Two linear drives lie on the arms of a spray gantry, each held at both ends. At each place the arm needs a firm seat with threads; that seat is your part.

The arm is a welded steel tube, 90 mm square with a 4 mm wall and 6 mm corner radii. The seat's centreline runs 5 mm to one side of the tube's. On the seat lies a spacer block, 130 mm long and 62 mm wide. Four M5 screws come down through drive and block and reach 6 mm below the block. They stand 10 and 26 mm from the block's end that faces the drive's middle, and 15.5 mm either side of its centreline.

One motor pushes through both drives, with up to 900 N along the arms. If the gantry's bridge catches near one arm, one seat may have to take it all. Paint mist settles here. 240 a year.

The tube's 4 mm wall is too thin for screws that reach 6 mm, so the thread needs added metal. A plate of S235 welds to the arm without trouble. It is cut by laser, tapped and painted with the frame.

It is 8 mm thick: the screws engage over 6 mm, more than their diameter, and their tips stay 2 mm clear of the tube. Its outline of 130 x 62 mm matches the spacer block, which is thus supported to its edges.

The tube's flat top is 78 mm wide. With the 5 mm offset, the pad leaves 3 mm of flat on one side and 13 mm on the other for its weld. The four M5 threads lie in a 16 x 31 mm pattern near one end. The push of 900 N comes to 225 N a screw, which clamping friction carries.

The model, in build123d:

```python
"""Module pad, about the middle of its underside. The end with the threads, at -x, faces the drive's middle."""

from build123d import *

END_L = 72
HOLD_DOWN, HOLD_DOWN_Y = (28, 44), 15.5
PAD_T, SUPPORT_L, SUPPORT_W = 8, 130, 62
Z = Vector(0, 0, 1)
CUT = Mode.SUBTRACT
SIDES = (-1, 1)


def facing(at, way):
    return Plane(at, z_dir=way).location


def at_z(z, points):
    return [(x, y, z) for x, y in points]


def boss(points, way, d, length, mode=Mode.ADD):
    with Locations(*[facing(p, way) for p in points]):
        Cylinder(d / 2, length, align=(Align.CENTER, Align.CENTER, Align.MIN), mode=mode)


def drill(points, way, d, depth):
    boss(points, way, d, depth, CUT)


def pad(plane, length, width, radius, height, mode=Mode.ADD):
    """A rounded rectangle, or a slot where the radius is half the width, extruded from a plane."""
    with BuildSketch(plane) as outline:
        if 2 * radius >= width:
            SlotOverall(length, width)
        else:
            RectangleRounded(length, width, radius)
    extrude(outline.sketch, height, dir=plane.z_dir, mode=mode)


def support_holes():
    return [(SUPPORT_L / 2 - END_L - 4 - x, s * HOLD_DOWN_Y) for x in HOLD_DOWN for s in SIDES]


with BuildPart() as p:
    pad(Plane.XY, SUPPORT_L, SUPPORT_W, 3, PAD_T)
    drill(at_z(0, support_holes()), Z, 5, PAD_T)

result = p.part
```
